A battery cargo drone feeds its eight motor controllers from two conductors, and this is one of them, at 67.5 V. Measured along it from its middle, two battery contact feet (30 × 16 mm, M6 threads) sit on top at 26 mm to each side, and eight M6 cable lugs, 12 mm wide, at 64, 82, 100 and 118 mm to each side. The feet are screwed from below before the conductor is laid in an insulating bed; the lugs are screwed from above, when the underside can't be reached. In a loaded hover 325 A flow to each end. The opposite pole runs parallel, 32 mm from centre to centre, in the same sealed box, and 400 conductors are needed a year.

The current decides the section. A flat copper bar of 18 × 6 mm has 108 mm², so 325 A make 3 A/mm². At the 6.6 mm holes for the feet 68 mm² are left, and the density rises to 4.8 A/mm² over a few millimetres. Each end loses under 2 W.

The 18 mm width covers the 16 mm feet and leaves 14 mm to the other pole. Since nobody can hold a nut under the lugs, their eight holes are M6 threads through the full 6 mm. The two holes for the feet are plain, because their threads are in the feet.

The bar is 252 mm long, 8 mm past the last lug's screw. It is cut from flat stock, its corners are milled to 6 mm radius so that it drops into a milled bed, and it is tinned to keep the contact faces from oxidising.

The model, in CadQuery:

```python
"""Bus bar. 108 mm2 of tinned copper, fed in the middle, so that each end carries two arms: 3 A/mm2 in a hover with 150 kg.."""

import cadquery as cq

BAR_W = 18
BAR_T = 6
BAR_HALF = 126
BAR_SCREWS = (64, 82, 100, 118)
DOCK_FOOT_X = 26
THREAD = {3: (0.5, 2.5, 3.4), 4: (0.7, 3.3, 4.5), 5: (0.8, 4.2, 5.5), 6: (1, 5, 6.6), 8: (1.25, 6.8, 9), 10: (1, 9, 11), 12: (1.75, 10.2, 13.5), 16: (1.5, 14.5, 17.5)}
BOTH = (-1, 1)

bar = (
    cq.Workplane("XY")
    .box(2 * BAR_HALF, BAR_W, BAR_T, centered=(True, True, False))
    .edges("|Z")
    .fillet(6)
    .faces(">Z")
    .workplane(origin=(0, 0, BAR_T))
    .pushPoints([(way * x, 0) for way in BOTH for x in BAR_SCREWS])
    .hole(6)
    .faces(">Z")
    .workplane(origin=(0, 0, BAR_T))
    .pushPoints([(way * DOCK_FOOT_X, 0) for way in BOTH])
    .hole(THREAD[6][2])
)

result = bar
```
